- Neighbour 1: an aluminium beam, 20 mm thick and 120 mm high. Datum: its face, at its lower edge, under the thruster's axis. It has 9 mm holes 31 mm up, 28 mm to each side.
- Neighbour 2: an upright thruster whose axis runs 80 mm from that face. It has a waist, 110 mm across and 70 mm long, between 114 mm shoulders. The waist's middle is 31 mm up.
- Neighbour 3: two steel band clamps, 12 mm wide, 18 mm above and below the waist's middle, which draw the thruster onto this part.
- What it does: carries the thruster on the beam of an underwater vehicle.
- Load: 510 N along the axis, both ways, and 14 N m about it.
- The thruster's anodised skin must not be scratched or touch the beam.
- Seawater, 300 m; 24 a year.

Acetal keeps thruster and beam apart, is kind to the anodising and holds a thread. The saddle is milled from a block, 80 mm wide.

Thrust should not depend on the bands' grip. So the saddle is 69.6 mm long and fills the 70 mm waist, and the shoulders push on its ends. The 55 mm radius seat leaves 22 mm of plastic over the bands' grooves. M8 threads, 22 mm deep, take screws through the beam.

The bands pass under the saddle in grooves 14 mm wide and 3 mm deep, so they don't lift it off the beam. Below the lower groove, 6 mm of its heel still lies on the beam. Downward thrust tips the saddle about that heel: 510 x 80 = 40,800 N mm, over 28 mm to the screws, is 1,460 N. On 80 x 6 mm that is about 3 MPa, which acetal bears.

CAD program (CadQuery, mm):

```python
"""Vertical saddle. The origin is on the thruster's axis, at the waist's middle, and z runs up it.
The beam's face lies at y = -80, and its lower edge at z = -31."""

import math
import cadquery as cq

BEAM_IN = 80
WAIST_D = 110
WAIST_LONG = 70
BAND_WIDE = 12
BANDS_AT = 18
BAND_GROOVE = 3
POD_WAIST = 197
SADDLES = {"Vertical": (WAIST_D / 2, BEAM_IN, 80, 28, 8, 22), "Pod": (POD_WAIST / 2, 145, 140, 50, 8, 22), "Instrument": (34, 65, 56, 18, 6, 17),
           "Probe": (34, 100, 56, 18, 6, 17), "Camera": (34, 44, 60, 23, 5, 12.5)}
SADDLE_LONG = WAIST_LONG - 0.4
PITCH = {3: 0.5, 4: 0.7, 5: 0.8, 6: 1, 8: 1.25, 10: 1.5, 12: 1.75, 16: 1.5, 25: 1.5, 30: 1.5}


def tapped(d, depth):
    """A blind thread; the tap drill goes three pitches deeper."""
    core, end = (d - PITCH[d]) / 2, depth + 3 * PITCH[d]
    return (
        cq.Workplane("XY")
        .polyline([(0, -1), (d / 2, -1), (d / 2, depth), (core, depth), (core, end), (0, end + 0.6 * core)])
        .close()
        .revolve(360, (0, 0), (0, 1))
    )


kind = "Vertical"

radius, high, wide, apart, thread, deep = SADDLES[kind]
land = math.sqrt(radius**2 - (wide / 2 - 3) ** 2)  # the seat leaves a land beside it

block = (
    cq.Workplane("XY", origin=(0, -high, 0))
    .box(wide, high - land, SADDLE_LONG, centered=(True, False, True))
    .cut(cq.Workplane("XY").circle(radius).extrude(SADDLE_LONG, both=True))
)

# the bands pass underneath
grooves = (
    cq.Workplane("XZ", origin=(0, -high, 0))
    .pushPoints([(0, s * BANDS_AT) for s in (1, -1)])
    .box(wide, BAND_WIDE + 2, 2 * BAND_GROOVE)
)
block = block.cut(grooves)

for s in (1, -1):
    block = block.cut(tapped(thread, deep).translate((s * apart, -high, 0)))

result = block
```
